One of two doors that close an equipment bay in a cart's side. The opening is 670 mm high. This door covers it from flush with the cart's outer corner to the middle line, 290 mm away.

Two concealed hinges sit behind its face at the corner side. Each has two M5 threads, 19 mm in from the corner, at 240 and 276 mm above mid-height for one hinge and the same below for the other. At 90° a heel on each hinge stops the door by its corner-side edge. The hinges' axis lies 12 mm in from the corner and 12 mm behind the door's outer face. The cart's front wall, 4 mm thick and flush with the corner, ends 28 mm behind that face.

At the middle line this door carries a strip, 24 x 400 mm, lying 25 mm behind the outer face. The second door shuts over that strip and holds this one closed, so no lock is needed here.

Oil mist, daily use, bare hands on the edges. 100 a year.

I make the door a shallow tray: 2 mm S235 sheet, laser-cut, with both upright edges folded back, 25 mm at the middle line and 24 mm at the corner, then powder-coated.

Each fold has a second use. The one at the middle line reaches exactly to where the strip lies, so the strip is welded to its edge. The one at the corner meets the hinges' heels and stops the door. Both stiffen its height. The upper and lower edges stay flat, which saves two bends and any corner welds.

The tray is 666 mm high and 289 mm wide. That leaves 2 mm above and below, and 1 mm to the middle line, for coating and hinge play.

The corner fold is the shorter one because its edge passes the front wall's edge when the door swings. At 25 mm it would pass at 0.5 mm: 17.5 mm from the hinge axis against 18.0 mm. Coating, bending and the welding of the hinges can use that up, and the door then scrapes. 24 mm gives 1.3 mm and still meets the heels.

Four 5.5 mm holes take the hinge screws. The door weighs about 3.5 kg, a light load for two hinges 516 mm apart. Cut edges are broken by 0.3 mm for the hands that pull it open.

The part in CadQuery (millimetres):

```python
"""Front door. Its outer face is at x = 0, the middle line at y = 0, mid-height at z = 0 and the hinges' corner at y = 290. It is fitted upside down."""

import cadquery as cq

HALF_D = 290
CASTER_H = 102
PLATE_T = 8
SHEET_T = 2
EDGE_BREAK = 0.3  # on the cut edges that a hand meets, brushed on the blank
DECK = CASTER_H + PLATE_T
DOOR_TOP, DOOR_FLANGE, DOOR_GAP = 780, 25, 2
CORNER_FLANGE = 24  # swings clear of the front wall's edge, and still meets the hinges' heels
DOOR_MID = (DOOR_TOP + DECK) / 2
HINGE_IN, HINGE_Z, HINGE_SCREWS, HINGE_SCREW_Y = 12, (DOOR_MID - 258, DOOR_MID + 258), 36, 7
CLEAR = {2.5: 2.9, 3: 3.4, 4: 4.5, 5: 5.5, 6: 6.6, 8: 9, 10: 11}


def break_edges(sheet, t, size):
    """Chamfers both rims of every cut that a sheet of that thickness has so far."""
    cuts = sheet.faces().filter(lambda face: any(abs(e.Length() - t) < 0.01 for e in face.Edges()))
    return cuts.edges().filter(lambda e: abs(e.Length() - t) > 0.01).chamfer(size)


half = (DOOR_TOP - DECK) / 2 - DOOR_GAP
door = (
    cq.Workplane("XY", origin=(0, 0, -half))
    .polyline([
        (-DOOR_FLANGE, DOOR_GAP / 2),
        (0, DOOR_GAP / 2),
        (0, HALF_D),
        (-CORNER_FLANGE, HALF_D),
        (-CORNER_FLANGE, HALF_D - SHEET_T),
        (-SHEET_T, HALF_D - SHEET_T),
        (-SHEET_T, DOOR_GAP / 2 + SHEET_T),
        (-DOOR_FLANGE, DOOR_GAP / 2 + SHEET_T),
    ])
    .close()
    .extrude(2 * half)
    .edges("|Z and >>X[-2]").fillet(SHEET_T)
    .edges("|Z and >X").fillet(2 * SHEET_T)
)
door = break_edges(door, SHEET_T, EDGE_BREAK)

screws = [(HALF_D - HINGE_IN - HINGE_SCREW_Y, z - DOOR_MID + s * HINGE_SCREWS / 2) for z in HINGE_Z for s in (-1, 1)]
door = door.cut(cq.Workplane("YZ").pushPoints(screws).circle(CLEAR[5] / 2).extrude(-SHEET_T))

result = door
```
